This plate closes the underside of a vacuum housing and carries a slit valve's drive. Positions are from the valve's axis, with the seat in front. We need 300 a year.

- Housing flange: 400 x 65 mm, M8 threads at (±118, ±26) and (±192, ±26), 6 mm pins at (±155, 26 in front).
- Seal round its opening to 1e-7 mbar. The opening reaches 188 mm either side and 15 front and back, or 18 back within ±107.
- From below, a bellows flange reaches up with a hat 59 mm across and 14 high. Its top carries a face seal, 43 to 49.6 mm in diameter. Its M5 screws are at (±29, ±23).
- A stem with a 36 mm collar is passed down through the centre.
- Two side plates hang below on M8 screws at (±62, ±25) and 8 mm dowels at (±62, 0). Each applies 237 N·m front to back.
- Traces of chlorine, hydrogen bromide and oxygen plasma; 150 °C bake.

The plate is a vacuum wall and a bracket at once, so its threads must not leak. I mill it from 304, which stands the gas traces and the bake.

- **Thickness, 20 mm.** The hat takes 14 mm in a 59.2 mm recess. The 6 mm left above it is the flat roof for the bellows seal.
- **Stem hole, 40 mm.** It passes the 36 mm collar with 2 mm all round and stays inside the 43 mm seal.
- **Top seal.** The groove is 3.3 wide and 1.9 deep for 2.5 mm cord. Towards the ends it runs 19 mm off centre, between the opening and the M8 holes. There it leaves 2.35 mm of land inside and 0.85 mm outside. Over the middle it widens to 26 mm, because at 19 the opening's 18 mm reach would cut into it.
- **Threads.** All are blind. The M8 drillings end 13.5 mm up, 4.6 mm short of the seal groove above them. The holes for the pins and dowels are blind too.

CAD program (build123d, mm):

```python
"""Bonnet."""

from build123d import *

PITCH = {3: 0.5, 4: 0.7, 5: 0.8, 6: 1, 8: 1.25, 10: 1.5}
TAP_DRILL = {3: 2.5, 4: 3.3, 5: 4.2, 6: 5, 8: 6.8, 10: 8.5}
CLEAR = {3: 3.4, 4: 4.5, 5: 5.5, 6: 6.6, 8: 9}


def four(x, y):
    return [(x, y), (-x, y), (-x, -y), (x, -y)]


DEPTH = 65
BONNET_L = 400
BONNET_T = 20
BONNET_CHAMFER = 1
MOUNT_HOLES = four(118, 26) + four(192, 26)
LOCATORS, LOCATOR_D, LOCATOR_DEPTH = [(155, -26), (-155, -26)], 6, 10  # H7
STEM_PASSAGE = 40
BONNET_LINE = [(192, 19), (113, 19), (104, 26), (-104, 26), (-113, 19), (-192, 19)]  # wide where the opening reaches 18 back
BONNET_LOOP = (BONNET_LINE + [(-x, -y) for x, y in BONNET_LINE], 8)  # corners and their radius
FACE_GROOVE = (3.3, 1.9)
FOOT_THREAD, FLANGE_THREAD = 11, 10
FOOT_SCREW = (62, 25)
DOWEL_D = 8
DOWEL_L = 20
FLANGE_SCREWS = four(29, 23)
HAT_H = 14
HAT_SEAT = 59.2


def facing(way, points):
    """Places on a face that looks along way."""
    return Locations(*[Plane(point, z_dir=way) for point in points])


def rod(d, z0, z1, mode=Mode.ADD):
    with Locations((0, 0, (z0 + z1) / 2)):
        Cylinder(d / 2, abs(z1 - z0), mode=mode)


def block(xs, ys, zs, mode=Mode.ADD):
    with Locations((sum(xs) / 2, sum(ys) / 2, sum(zs) / 2)):
        Box(*[abs(b - a) for a, b in (xs, ys, zs)], mode=mode)


def bore(d, depth):
    rod(d, -depth, 0, Mode.SUBTRACT)


def tapped(size, thread):
    """A blind thread, drilled two pitches deeper."""
    bore(size, thread)
    bore(TAP_DRILL[size], thread + 2 * PITCH[size])


def reamed(d, depth):
    """A blind H7 hole, drilled 1 deeper."""
    bore(d, depth)
    bore(d - 0.2, depth + 1)


def loop(corners, radius):
    with BuildSketch(mode=Mode.PRIVATE) as outline:
        Polygon(*corners, align=None)
        fillet(outline.vertices(), radius)
    return outline.wire()


DOWN = (0, 0, -1)

with BuildPart() as bonnet:
    block((-BONNET_L / 2, BONNET_L / 2), (-DEPTH / 2, DEPTH / 2), (0, BONNET_T))
    chamfer(bonnet.edges().filter_by(Axis.Z), BONNET_CHAMFER)
    with BuildSketch(Plane.XZ), Locations((BONNET_LINE[0][0], BONNET_T - FACE_GROOVE[1] / 2)):
        Rectangle(*FACE_GROOVE)
    sweep(path=loop(*BONNET_LOOP), mode=Mode.SUBTRACT)
    Hole(STEM_PASSAGE / 2)
    rod(HAT_SEAT, 0, HAT_H, Mode.SUBTRACT)
    with Locations([(x, y, BONNET_T) for x, y in LOCATORS]):
        reamed(LOCATOR_D, LOCATOR_DEPTH)
    with facing(DOWN, [(side * FOOT_SCREW[0], 0) for side in (-1, 1)]):
        reamed(DOWEL_D, DOWEL_L / 2)
    with Locations(MOUNT_HOLES):
        Hole(CLEAR[8] / 2)
    with facing(DOWN, four(*FOOT_SCREW)):
        tapped(8, FOOT_THREAD)
    with facing(DOWN, FLANGE_SCREWS):
        tapped(5, FLANGE_THREAD)

result = bonnet.part
```
